A gas spring helps to lift the arm of a camera dolly. This part holds the spring's fixed end while the arm turns about the shoulder. Datum: the shoulder axis, with the arm level.

- The fixed shoulder stub has a 40 mm square with 8 mm corners. The part must not turn or slide on it.
- The spring's eye turns on a 10 mm shoulder screw with an M8 thread, 45 mm from the axis and 65° below the line to the elbow. It pushes with up to 2 kN.
- When the arm is taken out of the dolly, an M10 screw in the arm has to pin this part against the spring. That screw lies 77 mm from the axis, 25° above the same line.
- Across the arm there are 11 mm between a moving chain and the spring's eye.
- 50 a year.

Only 11 mm are free, so the crank is a flat plate of 8 mm with a 2 mm boss that meets the spring's eye. That leaves about 1 mm for chain and eye together.

The spring turns it with 2,000 N x 45 mm = 90 N m at most. On flanks only 8 mm long, the 40 mm square bears with about 60 MPa. A hub of 33 mm radius leaves 8 mm of metal outside the square's corners.

In transport the tail takes the same moment: 90 / 0.077 = 1.2 kN on the M10 screw. Where the tail leaves the hub, 22 x 8 mm, that is about 80 MPa. I choose 7075 for these stresses and for the M8 thread, which has only 10 mm of depth.

The tail's hole is 10.5 mm, so the screw finds it without prying. An M5 set screw through the hub's edge bears on the square and stops sliding. The plate is milled from both sides, with 6.7 mm fillets between the arms.

CAD program (CadQuery, mm):

```python
"""Spring crank. Its tail takes the transit screw"""

import math
import cadquery as cq

SQUARE = 40
SQUARE_R = 8
SPRING_CRANK = 45
SPRING_CRANK_T = 8
SPRING_ANGLE = -65
TRANSIT_R = 77
TRANSIT_ANGLE = 25


def polar(r, angle, centre=(0, 0)):
    return centre[0] + r * math.cos(math.radians(angle)), centre[1] + r * math.sin(math.radians(angle))


LOCK_AT = polar(TRANSIT_R, TRANSIT_ANGLE)
SPRING_PIN = polar(SPRING_CRANK, SPRING_ANGLE)

t = SPRING_CRANK_T

# The spring arm tapers from the shoulder to the pin
spread = math.degrees(math.acos((33 - 9.5) / SPRING_CRANK))
left, right = SPRING_ANGLE - spread, SPRING_ANGLE + spread
spring_arm = (
    cq.Workplane("XY")
    .moveTo(*polar(33, right))
    .threePointArc(polar(33, SPRING_ANGLE + 180), polar(33, left))
    .lineTo(*polar(9.5, left, SPRING_PIN))
    .threePointArc(polar(9.5, SPRING_ANGLE, SPRING_PIN), polar(9.5, right, SPRING_PIN))
    .close()
    .extrude(-t)
)

transit_arm = (
    cq.Workplane("XY")
    .center(*polar(TRANSIT_R / 2, TRANSIT_ANGLE))
    .slot2D(TRANSIT_R + 22, 22, TRANSIT_ANGLE)
    .extrude(-t)
)

# The hollow corners, where the transit arm leaves the shoulder
half = math.degrees(math.asin(11 / 33))
corners = [
    cq.selectors.NearestToPointSelector((*polar(33, TRANSIT_ANGLE + a), -t / 2))
    for a in (-half, half)
]
arms = spring_arm.union(transit_arm).edges(corners[0] + corners[1]).fillet(6.7)

boss = cq.Workplane("XY", origin=(0, 0, -t)).center(*SPRING_PIN).circle(8).extrude(-2)
square = cq.Workplane("XY").rect(SQUARE, SQUARE).extrude(-t).edges("|Z").fillet(SQUARE_R)
pin_hole = cq.Workplane("XY").center(*SPRING_PIN).circle(8 / 2).extrude(-(t + 2))
lock_hole = cq.Workplane("XY").center(*LOCK_AT).circle(10.5 / 2).extrude(-t)
screw_hole = cq.Workplane("ZX", origin=(0, 33, -t / 2)).circle(5 / 2).extrude(-17)

result = (
    arms.union(boss)
    .cut(square)
    .cut(pin_hole)
    .cut(lock_hole)
    .cut(screw_hole)
)
```
